- One of two end wheels of a cage round a 26.5 g flying toy. It rolls on floors and walls and is the first thing to hit them.
- Distances along the axle are from the craft's middle plane.
- Six cross rods at 48 mm radius, evenly spaced. Each ends in a 3.2 mm collar at 22.6 mm, then a 2.02 mm split barb that catches at 25.5 mm and is 2.6 mm wide there. The collars mustn't touch the floor.
- Axle end: a 3.3 mm shoulder at 42.6 mm, then a 2.2 mm acetal pin to turn on. Its barb catches at 45.35 mm, is 2.95 mm wide and ends at 46.35 mm.
- Propeller tips sweep circles of 18.5 mm radius, centred 20.5 mm out and 20.5 mm fore or aft, 12 mm above the axle. Keep 4 mm away.
- Room: 55 mm from the axle all round, and 55 mm along it from the middle.
- Mass: 2.5 g at most. It should spring in falls.
- 200,000 a year.

A wheel that must spring and weigh under 2.5 g wants thin, tough sections, so it is PA6, moulded in a tool that opens along the axle.

The collars reach 49.6 mm from the axle, so the rim's radius is 50 mm and only the rim rolls. The rim is 2 × 1.2 mm: 2π × 49 × 2.4 = 740 mm³, or 0.84 g. It widens inward to 4.1 mm at each of the six bosses, where the 2 mm snap holes would otherwise take half its width. Their 2.7 mm mouths lead the barbs in.

Six spokes, 1.7 × 0.9 mm, curve over the propellers in a dome and keep about 4.5 mm from the tips. A small ring at 26 mm radius ties them halfway, with blended corners.

The hub's bearing is 2.35 mm in diameter and 2.35 mm long, which gives the pin 0.15 mm of play across and 0.4 mm endwise. A 3.3 mm recess takes the barb below the outer face, so in a fall on the side the hub lands first, not the pin.

The part in build123d (millimetres):

```python
"""Cage wheel."""

import math
from build123d import *

DRAFT = 1  # degrees
CAGE_R = 50
SPOKES = 6
ROD_CIRCLE_R = 48
RIM_W, RIM_T, RIM_Z = 2, 1.2, 24.2
SWELL = [(0, 45.9), (5, 45.9), (9, 47.2), (14, 48.1)]  # the rim widens inward at each boss: (degrees from it, radius)
BOSS_D, BOSS_Z = 3.7, 22.6
DOME_CENTRE, DOME_R = (20, 18), 27.6  # outer arc of the spokes, as (radius, z)
SPOKE_W, SPOKE_T, SPOKE_BLEND = 1.7, 0.9, 1.2
RING_R, RING_W = 26, 1.7
HUB_R, HUB_BLEND, HUB_FACE_Z = 5.5, 2, 46.7
HUB_BOSS_D, HUB_BOSS_ROOT_D, HUB_BOSS_Z = 4.1, 5.2, 42.8
HUB_RECESS_D = 3.3
SNAP_HOLE_D, SNAP_MOUTH_D, SNAP_LEAD_IN = 2, 2.7, 0.5
PIN_D, PIN_PLAY, END_FLOAT = 2.2, 0.15, 0.4
PIN_BARB_L = 1
PIN_SUNK = 0.15  # the tip stays this far under the hub's face when the wheel is pushed onto the shoulder
SLEEVE_Z = HUB_BOSS_Z - END_FLOAT / 2
PIN_REACH = HUB_FACE_Z - HUB_BOSS_Z - PIN_SUNK - PIN_BARB_L
HUB_RECESS_Z = SLEEVE_Z + PIN_REACH - END_FLOAT / 2
ON_FLOOR = (Align.CENTER, Align.CENTER, Align.MIN)
HANGING = (Align.CENTER, Align.CENTER, Align.MAX)


def turned(profile):
    """A solid of revolution about z from (radius, z) corners."""
    with BuildPart() as solid:
        with BuildSketch(Plane.XZ):
            Polygon(*profile, align=None)
        revolve(axis=Axis.Z)
    return solid.part


def dome(inset):
    """All that lies under the wheel's outer face, drawn in by inset."""
    (r0, z0), radius = DOME_CENTRE, DOME_R - inset
    root = (r0 + math.sqrt(radius**2 - (RIM_Z - z0) ** 2), RIM_Z)
    ring = (RING_R, z0 + math.sqrt(radius**2 - (RING_R - r0) ** 2))
    with BuildPart() as solid:
        with BuildSketch(Plane.XZ):
            with BuildLine():
                RadiusArc(root, ring, -radius)
                Polyline(ring, (HUB_R, HUB_FACE_Z - inset), (0, HUB_FACE_Z - inset), (0, RIM_Z), root)
            make_face()
        revolve(axis=Axis.Z)
    return solid.part


def wheel_holes():
    """The hub's bearing and the six snap holes, each with a lead-in."""
    def hole(d, mouth_d, z0, z1):
        return turned([(0, z0), (mouth_d / 2, z0), (d / 2, z0 + SNAP_LEAD_IN), (d / 2, z1), (0, z1)])

    with BuildPart() as holes:
        add(hole(PIN_D + PIN_PLAY, PIN_D + 2 * PIN_PLAY, HUB_BOSS_Z, HUB_RECESS_Z))
        with PolarLocations(ROD_CIRCLE_R, SPOKES):
            add(hole(SNAP_HOLE_D, SNAP_MOUTH_D, BOSS_Z, RIM_Z + RIM_T))
    return holes.part


def at_radius(sketch, radius):
    return [v for v in sketch.vertices() if abs(math.hypot(v.X, v.Y) - radius) < 0.01]

with BuildSketch(Plane.XY.offset(RIM_Z)) as spider:
    Circle(RING_R + RING_W / 2)
    Circle(RING_R - RING_W / 2, mode=Mode.SUBTRACT)
    Circle(HUB_R - 0.3)
    with PolarLocations(CAGE_R / 2, SPOKES):
        Rectangle(CAGE_R, SPOKE_W)
    fillet(at_radius(spider, HUB_R - 0.3), HUB_BLEND)
    fillet(at_radius(spider, RING_R + RING_W / 2) + at_radius(spider, RING_R - RING_W / 2), SPOKE_BLEND)
with BuildSketch() as swell:
    with BuildLine():
        edge = Spline(*[Vector(radius, 0).rotate(Axis.Z, angle) for angle, radius in [(-a, r) for a, r in SWELL[:0:-1]] + SWELL])
        ThreePointArc(edge @ 1, (CAGE_R - RIM_W / 2, 0), edge @ 0)
    make_face()

with BuildPart() as wheel:
    # spokes, small ring and hub plate, cut from one dome
    add(dome(0))
    add(dome(SPOKE_T), mode=Mode.SUBTRACT)
    extrude(spider.sketch, amount=HUB_FACE_Z - RIM_Z + 1, mode=Mode.INTERSECT)
    # rolling rim
    with BuildSketch(Plane.XY.offset(RIM_Z)):
        Circle(CAGE_R)
        Circle(CAGE_R - RIM_W, mode=Mode.SUBTRACT)
        with PolarLocations(0, SPOKES):
            add(swell.sketch)
    extrude(amount=RIM_T)
    # bosses for the rod fittings and the sleeve
    with BuildSketch(Plane.XY.offset(RIM_Z)):
        with PolarLocations(ROD_CIRCLE_R, SPOKES):
            Circle(BOSS_D / 2)
    extrude(amount=BOSS_Z - RIM_Z, taper=DRAFT)
    with Locations((0, 0, HUB_BOSS_Z)):
        Cone(HUB_BOSS_D / 2, HUB_BOSS_ROOT_D / 2, HUB_FACE_Z - SPOKE_T - HUB_BOSS_Z, align=ON_FLOOR)
    add(wheel_holes(), mode=Mode.SUBTRACT)
    with Locations((0, 0, HUB_FACE_Z)):
        Cylinder(HUB_RECESS_D / 2, HUB_FACE_Z - HUB_RECESS_Z, align=HANGING, mode=Mode.SUBTRACT)

result = wheel.part
```
